Operators run a vacuum pump from a small aluminium panel, 148 × 56 mm. This part covers its front and forms the keys. Datum: middle of the panel's lower edge, as (across, up).

- Five keys over 11.6 mm holes in the panel: (-25.25,37.5), (-10.5,37.5), (4.25,37.5), (19,37.5), (-25.25,15.5). Each must be found by touch.
- Eight 3 mm lamps at height 26.5, from -40 in steps of 14.75.
- Mains inlet at (-60,35): body 20 × 27.5, snap barbs 21.2 wide, covered by a flange 22.6 × 30.4.
- USB socket at (12,14.5), 12 × 11.
- D-sub shell at (50,17.2), 27.2 × 9.4, with 2.84 mm screws 16.65 either side.
- The panel's countersunk screws lie flush underneath.
- Wiped clean in use; 4,000 a year.

One sheet can be both label and keys if it flexes, so I use 0.28 mm PET film, formed warm over a tool, trimmed, and glued to the panel.

Each key is an embossed dome, 12 mm across and 0.3 mm high. Its foot lies 0.2 mm outside the 11.6 mm hole, so the film bends at the emboss and is not creased over the metal's edge. The raised rim can be felt with a finger.

The outline is 147 × 55 mm, 0.5 mm inside the panel all round, which keeps the edge from being caught and peeled. The mains opening is 21.4 mm wide to let the barbs through, and the inlet's flange still covers its edges. Lamps and D-sub screws pass 3.3 mm holes.

The film also covers the panel's screws. That leaves a smooth face to wipe, but opening the panel later means peeling the film and fitting a new one.

The part in CadQuery (millimetres):

```python
"""Keypad."""

import cadquery as cq

CASE_X = 74
CASE_H = 56
FILM_T = 0.28
KEY_D = 12
KEY_H = 0.3
KEY_PITCH = 14.75
LAMPS = [(-40 + KEY_PITCH * k, 26.5) for k in range(8)]
KEYS = [(x, 37.5) for x, _ in LAMPS[1:5]] + [(LAMPS[1][0], 15.5)]
MAINS, USB, DSUB, DSUB_SPAN = (-60, 35), (12, 14.5), (50, 17.2), 33.3  # IEC 60320 C14, USB-B, DA-15
JACK_POSTS = [(DSUB[0] + side * DSUB_SPAN / 2, DSUB[1]) for side in (-1, 1)]


def turned(profile):
    """A solid of revolution: (r, z) points about Z."""
    return cq.Workplane("XZ").polyline(profile).close().revolve(360, (0, 0), (0, 1))


def rounded(width, height, radius):
    return cq.Sketch().rect(width, height).vertices().fillet(radius)


def d_shell(long, high):
    return cq.Sketch().trapezoid(long, high, 80, angle=180).vertices().fillet(2.2)


def slab(sketch, at):
    """A sketch centred on a point, extruded to the film's thickness."""
    return cq.Workplane("XY", origin=(at[0], at[1], 0)).placeSketch(sketch).extrude(FILM_T)


def panel(margin):
    """The outline and the openings that panel and film share."""
    outline = rounded(2 * (CASE_X - margin), CASE_H - 2 * margin, 1)
    return (
        slab(outline, (0, CASE_H / 2))
        .cut(slab(rounded(20.2 + 2.4 * margin, 27.7, 0.8), MAINS))
        .cut(slab(rounded(13, 12, 0.8), USB))
        .cut(slab(d_shell(27.6, 9.8), DSUB))
        .cut(cq.Workplane("XY").pushPoints(LAMPS + JACK_POSTS).circle(1.65).extrude(FILM_T))
    )


def key_dome(z):
    """An embossed key's face, from height z."""
    return turned([(0, z), (KEY_D / 2, z), (KEY_D / 2 - KEY_H, z + KEY_H), (0, z + KEY_H)])


film = panel(0.5)
for x, y in KEYS:
    film = film.union(key_dome(FILM_T).translate((x, y, 0)))
    film = film.cut(key_dome(0).translate((x, y, 0)))

result = film
```
